- Lower half of a reversible pump housing in a pool robot. It sends 34 L/min to the front or the rear, depending on the spin.
- Datum: the motor axis, x across and y along the robot; heights from the tops of four bosses on the motor's lid.
- Bosses: x = -40, y = ±27 and x = 37, y = ±57; for 2.9 mm screws.
- Impeller: 35 mm across, lowest blade edge at 4.1 mm; its 11.6 mm hub passes down through the floor, and water enters round it.
- Diverter sleeve: 39.5 mm radius at its foot, whose outer edge has a 0.8 mm chamfer, turning 45° each way. It has a 1.7 mm radial paddle on the -x side, inward to 30 mm radius, and needs stops.
- Pump lid: closes it at 14.5 mm.
- Outlet flaps: 34 mm wide, 1.6 mm thick, hanging down to 2.8 mm, on 2.4 mm pivots 39.6 mm long at y = ±91, height 13.2 mm.
- Body windows at y = ±104, to be closed to 39 mm each side of the motor axis, from -5 to 5.2 mm.
- Pool water, shaded. 50,000 a year.

The same spinning ring of water must leave at either end, so the chamber is symmetrical front to rear. It has a 40 mm radius, and on its +x side a duct leaves on the tangent toward each end. Each duct is 34.6 mm wide and 12 mm high.

A 24 mm eye with a chamfered edge lets the water in round the hub. Two 3 mm posts on the floor stop the diverter's paddle at 45° each way. At each outlet a 1.6 mm sill stops the closed flap, and open saddles take its pivots from above, so the pump lid shuts them in without further parts.

ABS is enough out of the sun. Floor and walls are about 2.5 mm, with draft; the floor is rounded into the walls by 1.2 mm. Plates across the ends close the body's windows, which saves separate covers. Everything faces up or down, so a two-plate mould makes it without slides.

The model, in CadQuery:

```python
"""Volute base. z = 0 is the pool's floor; the tops of the four bosses, the brief's datum for heights, are at z = 111."""

import math
import cadquery as cq

WALL = 2.5
DRAFT = 1.0
INSIDE_ROUND = 1.2
ROOT_ROUND = 0.6
PLAY = 0.3  # between mouldings, wide enough to pass sand
PRESS = 0.1
LEAD_IN = 0.4
FAR = 260  # beyond every piece
SIDES = (-1, 1)
SMALL_CLEAR = 3.3
SMALL_BOSS = 6.6
WINDOW_Y = 104
DUCT_FLOOR, DUCT_TOP, DUCT_HALF = 113.5, 125.5, 17.3
CHAMBER_R, CHAMBER_STRAIGHT, DUCT_BEND, EYE_D = 40, 26, 82, 24
CUTWATER, CUTWATER_RUN = 90, 5  # the angle at which the chamber's wall ends, and how far it runs on along the tangent
VOLUTE_SCREWS = [(-40, -27), (-40, 27), (37, -57), (37, 57)]
DIVERTER_WALL = 1.7
DIVERTER_RING = (4, 1.5)
DIVERTER_SWING = 45
DIVERTER_STOP = 3
DIVERTER_STOP_R = 34.5
LID_DOME = 2
WING_HALF, WING_FOOT, WING_SEAM = 39, 106, 116.2
OUTLET_FLAP_Y, OUTLET_FLAP_THICK, OUTLET_PIN, SILL = 91, 1.6, 2.4, 1.6


def slope(degrees):
    return math.tan(math.radians(degrees))


def polar(r, degrees):
    return r * math.cos(math.radians(degrees)), r * math.sin(math.radians(degrees))


def rect(x0, x1, y0, y1):
    return [(x0, y0), (x1, y0), (x1, y1), (x0, y1)]


def outline(corners, z=0, inset=0):
    """A closed wire through anticlockwise corners (x, y, radius), moved in by inset."""
    points, turns = [cq.Vector(c[0], c[1], z) for c in corners], []
    for k, corner in enumerate(corners):
        come = (points[k] - points[k - 1]).normalized()
        go = (points[(k + 1) % len(points)] - points[k]).normalized()
        bend = math.atan2(come.cross(go).z, come.dot(go))
        inward = cq.Vector(0, 0, 1).cross(come + go).normalized()
        tip = points[k] + inward * (inset / math.cos(bend / 2))
        r = max(corner[2] - inset * math.copysign(1, bend), LEAD_IN) if corner[2:] and corner[2] else 0
        reach = r * abs(math.tan(bend / 2))
        middle = tip + inward * math.copysign(r / math.cos(bend / 2) - r, bend)
        turns.append((tip - come * reach, middle, tip + go * reach, r))
    edges = []
    for (a, middle, b, r), following in zip(turns, turns[1:] + turns[:1]):
        if r:
            edges.append(cq.Edge.makeThreePointArc(a, middle, b))
        edges.append(cq.Edge.makeLine(b, following[0]))
    return cq.Wire.assembleEdges(edges)


def block(corners, z0, z1, draft=DRAFT, inset=0):
    """An outline at z0, drawn up or down to z1; it narrows on the way by the draft."""
    return cq.Solid.makeLoft([outline(corners, z0, inset), outline(corners, z1, inset + abs(z1 - z0) * slope(draft))], True)


def post(d, z0, z1, at=(0, 0), draft=DRAFT / 2):
    """A round boss or core pin, d across at z0; it narrows toward z1 by the draft."""
    place, up, height = cq.Vector(*at, z0), cq.Vector(0, 0, 1), z1 - z0
    if not draft:
        return cq.Solid.makeCylinder(d / 2, height, place, up)
    return cq.Solid.makeCone(d / 2, d / 2 - height * slope(draft), height, place, up)


def bar(corners, x0, x1):
    """An outline in y and z, drawn along x."""
    return block(corners, x0, x1, 0).moved(cq.Plane.named("YZ").location)


def both_ends(shape):
    return cq.Compound.makeCompound([shape, shape.rotate(cq.Vector(0, 0, 0), cq.Vector(0, 0, 1), 180)])


def pocket(corners, floor, mouth, draft, r=INSIDE_ROUND):
    """A pocket that widens from its floor by the draft, with its floor rounded into its sides."""
    return cq.Workplane(obj=block(corners, floor, mouth, -draft)).faces("<Z").edges().fillet(r)


def volute_outline(end):
    """The water's room in the double volute: one chamber, and a duct that leaves on the tangent for each way of turning."""
    half = (180 - CUTWATER) / 2
    cutwater = [a + b for a, b in zip(polar(CHAMBER_R, CUTWATER), polar(CUTWATER_RUN, CUTWATER - 90))]
    right = [(DUCT_HALF, -end), (DUCT_HALF, -DUCT_BEND, 30), (CHAMBER_R, -CHAMBER_STRAIGHT, 60)]
    left = [
        (-DUCT_HALF, end),
        (-DUCT_HALF, DUCT_BEND, 20),
        (*cutwater, 1),
        (*polar(CHAMBER_R / math.cos(math.radians(half)), CUTWATER + half), CHAMBER_R - 0.2),
    ]
    return [corner for side in (right, left) for corner in (*side, *((x, -y, *r) for x, y, *r in reversed(side)))]


def saddle(d, x0, x1, y, z):
    """A notch with a round bottom, open upward, for a pivot along x."""
    rise = 2 * d
    return bar(
        [
            (y - d / 2, z - d / 2, d / 2 - 0.05),
            (y + d / 2, z - d / 2, d / 2 - 0.05),
            (y + d / 2 + rise * slope(DRAFT), z + rise),
            (y - d / 2 - rise * slope(DRAFT), z + rise),
        ],
        x0,
        x1,
    )


DUCT_FOOT = DUCT_FLOOR - WALL
DUCT_END = WINDOW_Y - PLAY - LEAD_IN
DIVERTER_TOP = DUCT_TOP + LID_DOME - PLAY
OUTLET_FLAP_Z = DUCT_TOP - OUTLET_PIN / 2 - PLAY / 2


def wings(z0, z1, half=WING_HALF):
    """The plates that close the shell's windows round the outlets."""
    return both_ends(block(rect(-half, half, -DUCT_END, WALL - DUCT_END), z0, z1))


base = (
    cq.Workplane(obj=block(volute_outline(DUCT_END - WALL), DUCT_FOOT, DUCT_TOP, inset=-WALL - PLAY / 2))
    .intersect(cq.Workplane(obj=block(rect(-FAR, FAR, -DUCT_END + PRESS, DUCT_END - PRESS), DUCT_FOOT, DUCT_TOP)))
    .union(wings(DUCT_FOOT, WING_SEAM))
    .union(wings(DUCT_FOOT, WING_FOOT))
)

# screw bosses, each on a rib whose upright corners are rounded
for x, y in VOLUTE_SCREWS:
    base = (
        base.union(block(rect(*sorted((x, 0)), y - WALL / 2, y + WALL / 2), DUCT_FOOT, DUCT_TOP - 1))
        .union(post(SMALL_BOSS + 1, DUCT_FOOT, DUCT_TOP, (x, y), DRAFT))
        .edges()
        .filter(
            lambda e: abs(e.startPoint().z - e.endPoint().z) > WALL
            and abs(abs(e.Center().y - y) - WALL / 2) < 0.3
        )
        .fillet(ROOT_ROUND)
    )

base = base.cut(pocket(volute_outline(FAR), DUCT_FLOOR, DUCT_TOP, DRAFT))
for at in VOLUTE_SCREWS:
    base = base.cut(post(SMALL_CLEAR, DUCT_FOOT, DUCT_TOP, at, -DRAFT / 2))

# the eye, with a lead-in for the water
underside = cq.Plane(origin=(0, 0, DUCT_FOOT), xDir=(1, 0, 0), normal=(0, 0, -1))
base = base.copyWorkplane(cq.Workplane(underside)).cskHole(EYE_D, EYE_D + 2, 90)

# the diverter's stops
paddle = DIVERTER_WALL / 2 - (DIVERTER_TOP - DIVERTER_RING[1] - DUCT_FLOOR - DIVERTER_STOP) * slope(DRAFT)
stop = 180 - DIVERTER_SWING - math.degrees(math.asin((paddle + DIVERTER_STOP / 2) / DIVERTER_STOP_R))
for s in SIDES:
    base = base.union(post(DIVERTER_STOP, DUCT_FLOOR - 1, DUCT_FLOOR + DIVERTER_STOP, polar(DIVERTER_STOP_R, s * stop), 0))

# a sill and two saddles for each outlet flap
behind = OUTLET_FLAP_Y - OUTLET_FLAP_THICK / 2
base = base.union(
    both_ends(block(rect(-DUCT_HALF - 1, DUCT_HALF + 1, behind - SILL, behind), DUCT_FLOOR - 1, DUCT_FLOOR + SILL, 0))
).cut(both_ends(saddle(OUTLET_PIN + PLAY, -WING_HALF, WING_HALF, OUTLET_FLAP_Y, OUTLET_FLAP_Z)))

result = base
```
